The free edge of a cabinet door needs an upright member that carries the handle. It is 1,951 mm high, 35 mm deep and at most 80 mm wide. From its outer edge and mid-height, a handle for the trade's 25 × 150 mm cut-out sits 25 mm in, covered by a 36 × 162 mm flange and clamped against the sheet from behind. Its spindle is 50 mm above mid-height and turns a cam whose riser leaves through the stile's rear, sweeping a radius of 34.4 mm on the inner side, from 28 mm below the spindle to 20 mm above. The cam and clamp are fitted from behind. A pull of 100 N acts on the handle, and 200 N downward on the open door. A panel flange joins the inner side 79 mm in, from 22 mm behind the face; end rails enter both ends, and cables are tied along the inside. We need 10,000 a year, for indoor use.

The handle needs a flat front and an open back, while the door needs a stiff edge. A 79 × 35 mm box of 1.2 mm DC01 steel, roll formed with a 0.2 mm seam, gives both once the seam is welded to the panel.

The front is flat to about 54 mm from the edge, so the handle's flange, which ends at 43 mm, lies fully on it. Beyond that it slopes at 50° to the panel. The cut-out is 25 × 150 mm with 1 mm corners.

Behind it, the rear wall has a window 54 × 180 mm, from 8 to 62 mm in. The cam's riser reaches 25 + 34.4 = 59.4 mm and clears the window's edge by 2.6 mm. The window also lets in the clamp, the cam and a screwdriver. All openings are punched flat before rolling. Eight 70 × 8 mm slots take cable ties, and both ends of the inner wall are stepped down to admit the end rails.

CAD program (CadQuery, mm):

```python
"""Lock stile."""

from math import radians, tan
import cadquery as cq

HEIGHT = 1951
DEPTH = 35
STILE_W, VALLEY, SLOPE, SHOULDER_R = 79, 18, 50, 20
SHOULDER_X = STILE_W - VALLEY / tan(radians(SLOPE))
SHEET, BEND_R, SEAM = 1.2, 2.5, 0.2  # the stile is a box, stitched shut along its inner rear corner
FOLD, REAR_W = BEND_R + SHEET, STILE_W - SHEET - SEAM
SLOT_L, SLOT_W, SLOT_X, SLOT_Z = 70, 8, 22, (160, 290, 420, 795)  # cable tie slots
WINDOW_X, WINDOW_W, WINDOW_H, CUT_R = 8, 54, 180, 2  # the rear wall is open behind the handle
RAIL_NOTCH_Y, RAIL_NOTCH_H = 26, 16  # the inner wall is cut back for the end rails
RAIL_STEP_Y, RAIL_STEP_H = 19.5, 2  # and stepped down as far as the valley, so that each rail's web runs through unslit
RAIL_CUTS = ((RAIL_NOTCH_Y, RAIL_NOTCH_H), (RAIL_STEP_Y, RAIL_STEP_H))
HANDLE_X = 25
CUTOUT_W = 25
CUTOUT_L = 150


def both(value):
    return (-value, value)


def stile_blank():
    """The rolled section, with its cable tie slots and the cuts for the end rails."""
    stile = (
        cq.Workplane("XY", origin=(0, 0, -HEIGHT / 2))
        .polyline([(STILE_W, DEPTH), (0, DEPTH), (0, 0), (SHOULDER_X, 0), (STILE_W, VALLEY)])
        .close()
        .extrude(HEIGHT)
        .edges("|Z and <X")
        .fillet(FOLD)
        .edges(cq.selectors.NearestToPointSelector((SHOULDER_X, 0, 0)))
        .fillet(SHOULDER_R + SHEET)
        .edges(cq.selectors.NearestToPointSelector((STILE_W, VALLEY, 0)))
        .fillet(FOLD)
        .faces("|Z")
        .shell(-SHEET)
    )
    seam = cq.Workplane("XY", origin=(REAR_W + SEAM / 2, DEPTH, 0)).box(SEAM, 4 * SHEET, HEIGHT + 2)
    slots = (
        cq.Workplane("XZ", origin=(0, DEPTH, 0))
        .pushPoints([(SLOT_X, z) for at in SLOT_Z for z in both(at)])
        .slot2D(SLOT_L, SLOT_W, 90)
        .extrude(SHEET)
    )
    stile = stile.cut(seam).cut(slots)
    for z in both(HEIGHT / 2):
        for y, height in RAIL_CUTS:
            notch = cq.Workplane("XY", origin=(STILE_W, DEPTH, z)).box(2 * SHEET + SEAM, 2 * (DEPTH - y), 2 * height)
            stile = stile.cut(notch)
    return stile


cutout = (
    cq.Workplane("XY", origin=(HANDLE_X, 0, 0))
    .box(CUTOUT_W, 2 * SHEET, CUTOUT_L)
    .edges("|Y")
    .fillet(CUT_R / 2)
)
window = (
    cq.Workplane("XY", origin=(WINDOW_X + WINDOW_W / 2, DEPTH, 0))
    .box(WINDOW_W, 2 * SHEET, WINDOW_H)
    .edges("|Y")
    .fillet(CUT_R)
)

result = stile_blank().cut(cutout).cut(window)
```
